A drone's front arm is a channel, open below. Close it, and carry the craft's front corner on the ground. Datum: hinge axis, x toward the motor, z 0 the lowest level allowed beside the hinge; mm.

- Arm edge at z 2.6, wall 0.9: radius 6.5 at the hinge, beam 10.4 wide, narrowing to 10 at x 65, radius 9.5 round the motor at x 78.5, then 8.4 wide to x 91.
- Its bosses for 1.4 mm screws end at z 2.4 (x 13) and z 3.2 (x 64); a lamp board, 0.8 thick, lies under the second. Its lens, 7 x 3, is at x 50.
- A slotted hinge tube, 7.9 across, passes through. Cam ears at radius 4.4, z 1.15, must not drop out.
- The leads leave through a window in the wall round the hinge, from 88° to 270° (anticlockwise from x, seen from above), open from the arm's edge to z 9.1. Close it up to z 4.6.
- The motor's seat has its underside at z 5.2. Motor screw heads hang down to z 3.9, 5.5 from the motor's axis.
- An aerial, 34 x 4 x 0.6, stands upright near x 86.

Ground is at z −34.3. It takes 10 N upward or 8 N sideways there. Mass is critical. We need 30,000 a year.

The aerial needs a hollow, non-metallic leg, and the landing load a stiff one. Moulded nylon with 30% glass gives both, and lets leg and cover be one piece.

The leg tapers from 8.9 x 8.1 mm at the top to 5.2 x 6 mm at the foot, with 0.85 mm walls. That draws off its core and still leaves 4.3 mm inside for the 4 mm aerial. At the root, 8 N x 34 mm on about 48 mm³ gives 6 MPa.

The tray alone would flex where the leg joins it. Two ribs run from the leg to the outer screw; under the motor's screw heads they drop to z 3.7, which leaves 0.2 mm. Short tabs inside the arm's wall locate the cover. A sill round the hinge closes the leads' window up to z 4.6. The hole round the hinge tube has only about 0.03 mm of room on each side, so it backs the slotted tube, and its edge keeps the cam's ears in. Both screw heads are sunk.

The part in CadQuery (millimetres):

```python
"""Front right leg cover."""

import math
import cadquery as cq

SIDES = (1, -1)
ARM_WALL = 0.9
COVER_WALL = 0.85
RIB = 0.9
LIP_GAP = 0.15
CORNER_R, FOOT_R = 0.5, 0.3  # inside corners between walls, and at the foot of a rib or boss
SMALL = dict(clear=1.6, head=3.1)
MOTOR_X = 95
MOTOR_Y = 75
FRONT_HINGE = (27.5, -35, 34.3)  # z: the arm's underside
FRONT_L = math.hypot(MOTOR_X - FRONT_HINGE[0], MOTOR_Y - abs(FRONT_HINGE[1]))
ARM_HALF = 5.2
ARM_SEAM = 2.6
BARREL_R = 6.5
POD_R = 9.5
KNEE, KNEE_HALF = 12.7, 4.2
LEG_TOP, LEG_TIP = (3.7, 12.55, 4.05), (4.9, 10.1, 3)  # from and to beyond the motor, half width
LEG_RIBS = [(-21, -5.5, 5), (-6, 7, 3.7)]
LEG_RIB_Y = 3.1
ARM_SEAMS = (23, 17)
SEAM_W = 0.4
SEAM_DEPTH = 0.22
WIRE_WINDOW = (88, 270)
WINDOW_SILL = 4.6
COVER_SCREW, COVER_SCREW_END, COVER_PAD = 13, 14.5, 2.4
LAMP_BACK, LENS_L, LENS_W = 28.5, 7, 3
TUBE_R = 3.95


def polar(r, angle, centre=(0, 0)):
    return centre[0] + r * math.cos(math.radians(angle)), centre[1] + r * math.sin(math.radians(angle))


def lean(height, angle):
    return abs(height) * math.tan(math.radians(angle))


def belt(circles, z=0):
    """The line drawn anticlockwise round circles (x, y, r); a negative r is a hollow curve."""
    ahead = [*circles[1:], circles[0]]
    normals = [
        math.degrees(math.atan2(b[1] - a[1], b[0] - a[0]) - math.acos((a[2] - b[2]) / math.dist(a[:2], b[:2])))
        for a, b in zip(circles, ahead)
    ]
    edges = []
    for k, (a, b) in enumerate(zip(circles, ahead)):
        before, after = normals[k - 1], normals[k]
        turn = (after - before) % 360 if a[2] > 0 else -((before - after) % 360)
        arc = [cq.Vector(*polar(a[2], before + turn * f, a), z) for f in (0, 0.5, 1)]
        edges.append(cq.Edge.makeThreePointArc(*arc))
        edges.append(cq.Edge.makeLine(cq.Vector(*polar(a[2], after, a), z), cq.Vector(*polar(b[2], after, b), z)))
    return cq.Wire.assembleEdges(edges)


def prism(wire, height):
    return cq.Workplane(obj=cq.Solid.extrudeLinear(wire, [], cq.Vector(0, 0, height)))


def loft(wires):
    return cq.Workplane(obj=cq.Solid.makeLoft(wires, True))


def arm_outline(z, inset):
    """Barrel, beam and motor pod, and the knee over the leg."""
    flank = [(6, ARM_HALF + 4, -4), (FRONT_L - 13.2, ARM_HALF + 7.8, -8), (FRONT_L, 0, POD_R)]
    knee = [(FRONT_L + KNEE - 2.3, way * (KNEE_HALF - 2.3), 2.3) for way in (-1, 1)]
    circles = [(0, 0, BARREL_R), *((x, -y, r) for x, y, r in flank), *knee, *flank[::-1]]
    return belt([(x, y, r - inset) for x, y, r in circles], z)


def leg_outline(z, inset=0):
    f = z / -FRONT_HINGE[2]
    near, far, half = (a + (b - a) * f for a, b in zip(LEG_TOP, LEG_TIP))
    r = 2.2 - 0.8 * f
    x0, x1, y = FRONT_L + near + r, FRONT_L + far - r, half - r
    return belt([(x0, -y, r - inset), (x1, -y, r - inset), (x1, y, r - inset), (x0, y, r - inset)], z)


length, lip = FRONT_L, ARM_SEAM + 0.9
cover_screws = [(COVER_SCREW, 0), (length - COVER_SCREW_END, 0)]

leg = loft([leg_outline(z) for z in (-FRONT_HINGE[2], COVER_WALL - 0.05)]).faces("<Z").edges().fillet(0.8)

# tabs
spans = [(7, 14), (length / 2 - 6, length / 2), (length - 22, length - 10), (length - 2, length + 2)]
blocks = cq.Workplane("XY")
for x0, x1 in spans:
    blocks = blocks.moveTo((x0 + x1) / 2, 0).rect(x1 - x0, 24)
blocks = blocks.extrude(lip)
tabs = (
    prism(arm_outline(COVER_WALL - 0.1, COVER_WALL / 2), ARM_SEAM - COVER_WALL + 0.1)
    .union(prism(arm_outline(ARM_SEAM, ARM_WALL + LIP_GAP), lip - ARM_SEAM))
    .cut(loft([arm_outline(z, ARM_WALL + LIP_GAP + RIB - lean(z - 1, 1)) for z in (0, lip + 1)]))
    .intersect(blocks)
)

# cover
boss_r = SMALL["head"] / 2 + COVER_WALL
boss = cq.Solid.makeCone(boss_r + lean(COVER_PAD - COVER_WALL, 1), boss_r, COVER_PAD - COVER_WALL)
bosses = (
    cq.Workplane("XY", origin=(0, 0, COVER_WALL))
    .pushPoints(cover_screws)
    .eachpoint(lambda loc: boss.moved(loc))
)
cover = (
    loft([arm_outline(z, lean(ARM_SEAM - z, 2)) for z in (0, ARM_SEAM)])
    .faces("<Z").edges().fillet(0.9)
    .cut(loft([arm_outline(z, COVER_WALL + lean(ARM_SEAM - z, 2)) for z in (COVER_WALL, ARM_SEAM)]))
    .union(tabs)
    .union(bosses)
)
cover = (
    cover.edges()
    .filter(lambda e: all(abs(e.positionAt(t).z - COVER_WALL) < 1e-4 for t in (0, 0.5, 1)))
    .fillet(FOOT_R)
)

# sill of the wire window
r0, r1 = BARREL_R - COVER_WALL + 0.02, BARREL_R - 0.02
a0, a1 = WIRE_WINDOW
sill = (
    cq.Workplane("XY", origin=(0, 0, ARM_SEAM))
    .moveTo(*polar(r1, a0))
    .threePointArc(polar(r1, (a0 + a1) / 2), polar(r1, a1))
    .lineTo(*polar(r0, a1))
    .threePointArc(polar(r0, (a0 + a1) / 2), polar(r0, a0))
    .close()
    .extrude(WINDOW_SILL - ARM_SEAM)
)
cover = cover.union(sill)

# seam lines round the beam
core = (
    cq.Workplane("XY", origin=(0, 0, 0.1))
    .box(length, 2 * (ARM_HALF - SEAM_DEPTH), 8.9, centered=(False, True, False))
    .edges("|X")
    .fillet(0.8)
)
lines = (
    cq.Workplane("XY", origin=(0, 0, -1))
    .pushPoints([(length - back, 0) for back in ARM_SEAMS])
    .rect(SEAM_W, 16)
    .extrude(ARM_SEAM + 1.1)
    .cut(core)
)
cover = cover.cut(lines)

# two ribs carry a knock on the leg to the screw, passing under the motor's screws
start, end = length + LEG_RIBS[0][0], length + LEG_RIBS[1][1]
for side in SIDES:
    y = side * (LEG_RIB_Y + RIB / 2)
    rib = (
        cq.Workplane("XY", origin=((start + end) / 2, y, COVER_WALL / 2))
        .rect(end - start + 2 * CORNER_R, RIB + 2 * CORNER_R)
        .extrude(COVER_WALL / 2)
    )
    for x0, x1, top in LEG_RIBS:
        inset = lean(top - COVER_WALL, 0.55)
        rib = rib.union(
            cq.Workplane("XY", origin=(length + (x0 + x1) / 2, y, COVER_WALL))
            .rect(x1 - x0, RIB)
            .workplane(offset=top - COVER_WALL)
            .rect(x1 - x0 - 2 * inset, RIB - 2 * inset)
            .loft(ruled=True)
        )
    foot = cq.selectors.BoxSelector(
        (start - CORNER_R / 2, y - RIB / 2 - CORNER_R / 2, COVER_WALL - 0.1),
        (end + CORNER_R / 2, y + RIB / 2 + CORNER_R / 2, COVER_WALL + 0.1),
    )
    cover = cover.union(rib.edges(foot).fillet(FOOT_R))

# the hollow leg
cover = cover.union(leg).cut(
    loft([leg_outline(z, COVER_WALL) for z in (COVER_WALL + 0.1 - FRONT_HINGE[2], COVER_WALL + FOOT_R + 0.1)])
)

# it backs the tube's two halves, and keeps the cam in by its ears
cover = cover.cut(cq.Workplane("XY", origin=(0, 0, -1)).circle(TUBE_R + 0.06).extrude(lip + 1))

# screws and lens
heads = cq.Workplane("XY", origin=(0, 0, -1)).pushPoints(cover_screws).circle(SMALL["head"] / 2).extrude(COVER_PAD)
shanks = cq.Workplane("XY").pushPoints(cover_screws).circle(SMALL["clear"] / 2).extrude(lip)
lens = cq.Workplane("XY").center(length - LAMP_BACK, 0).slot2D(LENS_L + 0.1, LENS_W + 0.1).extrude(1.1)

result = cover.cut(heads).cut(shanks).cut(lens)
```
